An auxiliary switch and an open/closed flag have to follow the breaker's main shaft. Design the rod between the two levers.

At the lower end, our datum, is a pin of 11.94 mm on a 45 mm lever of the main shaft. At the upper end is a pin of 7.94 mm on the switch's 25 mm lever. Their centres are 248 mm apart. Both pins stick out to the right of their levers, whose faces lie 0.5 mm apart, and between lever and retaining clip there is 3.6 mm at the tighter end.

The main shaft swings 32 degrees, which turns the switch by about 60. On closing the rod is pulled, on opening it is pushed. It only has to overcome the switch's friction and the inertia of a light plastic flag, but it does so abruptly, 10,000 times. A degree or so of lost motion at the flag doesn't matter. One per breaker makes 1,000 a year, for dry indoor use.

Both pins stick out on the same side and nearly in one plane, so the link can be a straight flat strip. I cut it by laser from 3 mm mild steel and zinc plate it. That leaves 0.6 mm of side play at the tighter end.

The strip tapers from 20 mm round the large pin to 14 mm round the small one, which keeps about 4 and 3 mm of steel beside the holes.

Opening pushes on the link, so buckling is the case to check. Taking the narrow end's 14 mm for the whole length, it buckles at π² x 210,000 x 31.5/248² = 1,060 N, far above what a switch and a plastic flag can ask.

The holes are 12.15 and 8.15 mm, used as the laser leaves them. Each has 0.2 mm of play, together 0.4 mm on a 25 mm lever, or 1 degree at the flag. Reaming would gain nothing here.

The model, in OpenSCAD:

```openscad
// Auxiliary link.

$fn = 96;

PIN_D = 12;
AUX_LINK = 248;
AUX_LINK_T = 3;
eps = 0.01;

// The outline round both ends of the link.
module outline() {
    // The tangent points lie at this angle from the link's axis.
    a = acos((10 - 7) / AUX_LINK);
    steps = 96;
    polygon([
        for (i = [0 : steps])
            let (t = a + (360 - 2 * a) * i / steps)
            10 * [cos(t), sin(t)],
        for (i = [0 : steps])
            let (t = -a + 2 * a * i / steps)
            [AUX_LINK, 0] + 7 * [cos(t), sin(t)]
    ]);
}

module drill(diameter, start, end, centre = [0, 0]) {
    translate([centre[0], centre[1], start - eps])
        cylinder(d = diameter, h = end - start + 2 * eps);
}

// Drawn in (y, z) and extruded along x.
rotate([90, 0, 90])
    difference() {
        linear_extrude(AUX_LINK_T) outline();
        drill(PIN_D + 0.15, 0, AUX_LINK_T);
        drill(8.15, 0, AUX_LINK_T, [AUX_LINK, 0]);
    }
```
